Behind the right wheel of a robot, the formed belly has an upright slot so that it can drop past the axle. Close that slot, and give the wheel guard its seat.

Datum: the axle's axis at the side plate's outer face; x outward, y rearward, z up. The slot is 104 wide, round about the axle and open upward to z 146. A 98 mm bearing flange fills its lower part. The belly's surface, to be continued, is at about x 11, 29 and 37 for y −51, 0 and 51. The deck's edge needs room above z 140. The plate has M4 threads at y ±25, z 93.

The guard's foot, 92 × 66 with 6 mm corners, spans z 60 to 126 and bears at x 33. Its M4 screws are at y ±30.6, z 73.9. A hand may press 100 N down on it at x 96. Stay inside x 43. Thirty a year.

A thick block with one curved face, a pocket and a flat back is easy to print and awkward to form. I print it in PETG on its back, then fill and paint it.

It is 102 mm wide, 1 mm clear of the slot on each side, and arches over the bearing flange with a 102 mm bore. The outer face carries on the belly's surface. At the top only a thin lip remains, so the deck fits behind it.

A raised rim out to x 38 surrounds a pocket 5 mm deep, 0.2 mm larger than the guard's foot all round. The pocket takes the downward force. The tipping moment, 100 N × 63 mm = 6.3 N m, pivots on the foot's lower edge 14 mm below the screws, about 230 N each. So they go into knurled inserts melted into 9 mm deep holes.

Two sunk M4 screws hold the cover to the plate through 6 mm of material.

The part in build123d (millimetres):

```python
"""Right flank cover, in the robot's frame: z = 0 is the floor and x = 0 the centre plane, so the brief's datum lies at (152, 0, 172)."""

import math
from functools import cache
from build123d import *

CLEAR = {2: 2.4, 2.5: 2.9, 3: 3.4, 4: 4.5, 5: 5.5, 6: 6.6, 8: 9}  # clearance holes
INSERT_HOLE = 5
PLAIN_WASHER = (4.3, 9, 0.8)
MID_Y = 90  # the body's widest line, behind the axle
WALL = 3
SEAM_GAP = 1
BELLY_Z, SEAM_Z, CAP_Z, TOP_Z, TOP_SLOPE = 70, 318, 915, 1010, 14
SEAM, SHOULDER = (194, 250, 335), (173, 171, 162)
BELLY = ((BELLY_Z, 140, 128, 262, 0), (72, 153, 146, 277, 0), (80, 164, 166, 290, 0), (93, 172, 185, 299, 0), (112, 178, 204, 307, 0), (140, 182, 220, 313, 0),
         (175, 185, 231, 318, 0), (220, 188, 240, 324, 0), (270, 191, 246, 330, 0), (SEAM_Z, *SEAM, 0), (345, 195.5, 252, 338, 0))
CAP = tuple((z, *sizes, TOP_SLOPE * (z - CAP_Z) / (TOP_Z - CAP_Z)) for z, *sizes in (
    (905, 173.5, 172, 163), (CAP_Z, *SHOULDER), (930, 172.3, 169.3, 160.7), (945, 171.6, 167.6, 159.3), (960, 170.7, 165.8, 157.4), (977, 168.8, 163, 154),
    (992, 165, 158, 148.5), (1002, 159, 150.5, 141.5), (1008, 150, 141, 133), (TOP_Z, 138, 129, 122)))
FLANK_SCREW_Y, FLANK_SCREW_Z, FLANK_SEAT, FLANK_Z = (-25, 25), 265, 6, (197, 312)
HEIGHT = 1800
WHEEL_D = 344
RIM_PCD = 160
AXLE_Z = WHEEL_D / 2
GUARD_FOOT_X = 185
GUARD_FOOT_W = 92
GUARD_FOOT_Z = (232, 298)
GUARD_POCKET = 5
GUARD_RIM = 5
SIDE_X = 142
SIDE_T = 10
HOUSING_FLANGE_D = 98
HOUSING_X = SIDE_X + SIDE_T
AXLE_SLOT = 104


def sin(degrees):
    return math.sin(math.radians(degrees))


def cos(degrees):
    return math.cos(math.radians(degrees))


def tan(degrees):
    return math.tan(math.radians(degrees))


def circle(pcd, count=4, start=45):
    return [(pcd / 2 * cos(start + 360 * k / count), pcd / 2 * sin(start + 360 * k / count)) for k in range(count)]


def drill(points, d, plane=Plane.XY, depth=None):
    """Holes square to a plane: right through, or so deep below it."""
    with BuildSketch(plane, mode=Mode.PRIVATE) as holes:
        with Locations(*points):
            Circle(d / 2)
    extrude(holes.sketch, amount=-(depth or HEIGHT), both=not depth, mode=Mode.SUBTRACT)


def ring(z, half, front, rear, slope):
    """36 points round the body; the section grows fuller toward the floor."""
    power, points = 2.2 + (max(SEAM_Z - z, 0) / 330) ** 3, []
    for angle in range(0, 360, 10):
        reach = (abs(cos(angle)) ** power + abs(sin(angle)) ** power) ** (-1 / power)
        y = (rear if angle < 180 else front) * sin(angle) * reach
        points.append(Vector(half * cos(angle) * reach, MID_Y + y, z + y * tan(slope)))
    return points


@cache
def skin(rows, grow=0):
    """The solid through the rows, grown square to its surface; the belly's floor and the cap's top move with it."""
    rings, wires, flat = [ring(*row) for row in rows], [], {BELLY: 0, CAP: len(CAP) - 1}.get(rows)
    for i, points in enumerate(rings):
        up, moved = Vector(0, -sin(rows[i][4]), cos(rows[i][4])), []
        for j, point in enumerate(points):
            out = (points[(j + 1) % 36] - points[j - 1]).cross(rings[min(i + 1, len(rows) - 1)][j] - rings[max(i - 1, 0)][j]).normalized()
            if i == flat:
                out = up if i else -up
            elif i in (0, len(rows) - 1):
                out -= up * out.dot(up)
                out /= out.dot(out)
            moved.append(point + out * grow)
        wires.append(Wire([Edge.make_spline(moved, periodic=True, parameters=list(range(37)))]))
    return Solid.make_loft(wires)


def between(z0, z1, y0=-400, y1=600, x0=-300, x1=300):
    return Solid.make_box(x1 - x0, y1 - y0, z1 - z0, Plane((x0, y0, z0)))


ACCESS_HOLES = circle(RIM_PCD, 8, 22.5)  # in the wheel's rim: the guard's screws are driven through them
GUARD_SCREWS = sorted((y, AXLE_Z + z) for y, z in ACCESS_HOLES[1:3])  # in y and z


def guard_foot(grow=0):
    """In y and z"""
    with BuildSketch(mode=Mode.PRIVATE) as foot:
        with Locations((0, sum(GUARD_FOOT_Z) / 2)):
            RectangleRounded(GUARD_FOOT_W + 2 * grow, GUARD_FOOT_Z[1] - GUARD_FOOT_Z[0] + 2 * grow, 6 + grow)
    return foot.sketch


@cache
def make_flank_cover_right():
    """It closes the belly's slot behind the wheel and stays on the side plate; its pocket locates the wheel guard"""
    half, inner, pocket = AXLE_SLOT / 2 - SEAM_GAP, Plane.YZ.offset(HOUSING_X), Plane.YZ.offset(GUARD_FOOT_X)
    with BuildPart() as cover:
        add(between(FLANK_Z[0], SEAM_Z, -half, half, HOUSING_X))
        add(skin(BELLY), mode=Mode.INTERSECT)
        add(skin(BELLY, -WALL) & between(FLANK_Z[1], CAP_Z), mode=Mode.SUBTRACT)  # room for the deck
        add(between(GUARD_FOOT_Z[0] - GUARD_RIM, GUARD_FOOT_Z[1] + GUARD_RIM, -half, half, HOUSING_X, GUARD_FOOT_X + GUARD_POCKET))
        extrude(pocket * guard_foot(0.2), amount=2 * GUARD_POCKET, dir=(1, 0, 0), mode=Mode.SUBTRACT)
        drill(GUARD_SCREWS, INSERT_HOLE, pocket, 9)
        drill([(0, AXLE_Z)], HOUSING_FLANGE_D + 4, inner)
        drill([(y, FLANK_SCREW_Z) for y in FLANK_SCREW_Y], CLEAR[4], inner)
        drill([(y, FLANK_SCREW_Z) for y in FLANK_SCREW_Y], PLAIN_WASHER[1] + 1, inner.offset(FLANK_SEAT + 50), 50)
    return cover.part


result = make_flank_cover_right()
```
